- Upper skin of a drone's left tail panel.
- Datum: the leading edge at the panel's foot. The panel is 650 mm long with a constant chord of 160 mm, and sweeps back 66 mm toward its top.
- The inner face stands 9.6 mm above the chord plane at its highest and meets the lower skin at both edges.
- A control surface 590 mm long hinges 45 mm ahead of the trailing edge, its middle 317 mm from the foot. Its nose has a 5.8 mm radius and it swings 25° each way.
- A spar with 6 mm caps, end fittings and a rib are bonded inside. Rigid foam is then poured in and sticks to the skin.
- Load: 62 N of air load on the panel, shared with the spar; sun warms the skin by 40 K.
- 40 a year, outdoors.

The foam and the spar give the panel its stiffness, so the skin only has to hold the shape and keep out weather. I form it from ASA, which stands sunlight, and paint it.

- **0.5 mm thick**, about 40 g. If the foam stops it from growing, 40 K gives 95e-6 x 40 x 2,200 = 8 MPa. The foam has to keep it from wrinkling, which a sun test must show.
- **Half a section, open below.** It is only about 10 mm deep and has no undercut, so it draws straight off a simple form.
- **Cut-out 596 mm long**, routed after forming, leaves 3 mm at each end of the control surface.
- **Its front edge lies 3.5 mm ahead of the hinge line.** The skin there reaches over the surface's round nose with about 1 mm to spare, and the gap stays the same as the surface swings.

The part in FreeCAD (millimetres):

```python
"""Tail top skin left.

The datum, the leading edge at the panel's foot, lies at x = -30, y = 1080, z = 0. The panel's top is at x = -680, y points to the trailing edge, and z = 0 is the chord plane.
"""

import math
import FreeCAD as App
import Part
from FreeCAD import Vector

SKIN = 0.5
CREST, WEDGE = 0.3, 0.7  # the section is thickest at the first, and straight behind the second
TAIL_TOP, TAIL_FOOT = (-680, 1146, 160), (-30, 1080, 160)
TAIL_FOIL = (0.06, 0.3)  # height and length of the nose, in chords
RUDDERVATOR = dict(x=-342, length=590, chord=45)
HINGE_GAP = 3.5
END_GAP = 3


def station(x):
    """Leading edge and chord of the panel at x."""
    (x0, *a), (x1, *b) = TAIL_TOP, TAIL_FOOT
    return [u + (v - u) * (x - x0) / (x1 - x0) for u, v in zip(a, b)]


def fullness(u, nose):
    """Height of a side at the fraction u of the chord, and its slope: elliptic nose, parabolic back, straight tail."""
    if u < nose:
        h = math.sqrt(max(1 - (1 - u / nose) ** 2, 1e-12))
        return h, (1 - u / nose) / nose / h
    bow = 1 / ((WEDGE - CREST) * (2 - WEDGE - CREST))
    v = min(max(u, CREST), WEDGE) - CREST
    return 1 - bow * v * v - 2 * bow * v * max(u - WEDGE, 0), -2 * bow * v


def on_foil(x, y, out=0):
    """A point on the upper side, out from the skin's inner face."""
    (le, chord), (high, nose) = station(x), TAIL_FOIL
    h, slope = fullness((y - le) / chord, nose)
    normal = Vector(0, -high * slope, 1).normalize()
    return Vector(x, y, high * chord * h) + normal * out


def foil_side(x, out=0):
    """The curved part of the section at x, from the leading edge back, and its two ends."""
    le, chord = station(x)
    points = [Vector(x, le - out, 0)]
    points += [on_foil(x, le + chord * WEDGE * (1 - math.cos(k * math.pi / 36)), out) for k in range(1, 19)]
    curve = Part.BSplineCurve()
    curve.interpolate(Points=points, Parameters=[float(k) for k in range(19)])
    return curve.toShape(), points[0], points[-1]


def skin_section(x):
    le, chord = station(x)
    outer, outer_start, outer_end = foil_side(x, SKIN)
    inner, inner_start, inner_end = foil_side(x)
    tail = Part.makePolygon([
        outer_end,
        on_foil(x, le + chord, SKIN),
        Vector(x, le + chord + SKIN, 0),
        Vector(x, le + chord, 0),
        inner_end,
    ])
    nose = Part.makeLine(inner_start, outer_start)
    return Part.Wire([outer, *tail.Edges, inner, nose])


def hinge_place(flap):
    """The middle of a hinge line, in the panel: x along it, y toward the trailing edge."""
    edge = Vector(flap["x"], sum(station(flap["x"])), 0)
    along = Vector(*TAIL_FOOT[:2], 0) - Vector(*TAIL_TOP[:2], 0)
    along.normalize()
    aft = Vector(-along.y, along.x, 0)
    turn = math.degrees(math.atan2(along.y, along.x))
    return App.Placement(edge - aft * flap["chord"], App.Rotation(Vector(0, 0, 1), turn))


def flap_cutout(flap):
    length = flap["length"] + 2 * END_GAP
    block = Part.makeBox(length, 100, 120, Vector(-length / 2, -HINGE_GAP, -60))
    corners = [e for e in block.Edges if e.BoundBox.ZLength > 100]
    cutout = block.makeFillet(2, corners)
    return cutout.transformed(hinge_place(flap).toMatrix())


skin = Part.makeLoft([skin_section(row[0]) for row in (TAIL_TOP, TAIL_FOOT)], True, True)

# cut-out for the control surface
result = skin.cut(flap_cutout(RUDDERVATOR))
Part.show(result)
```
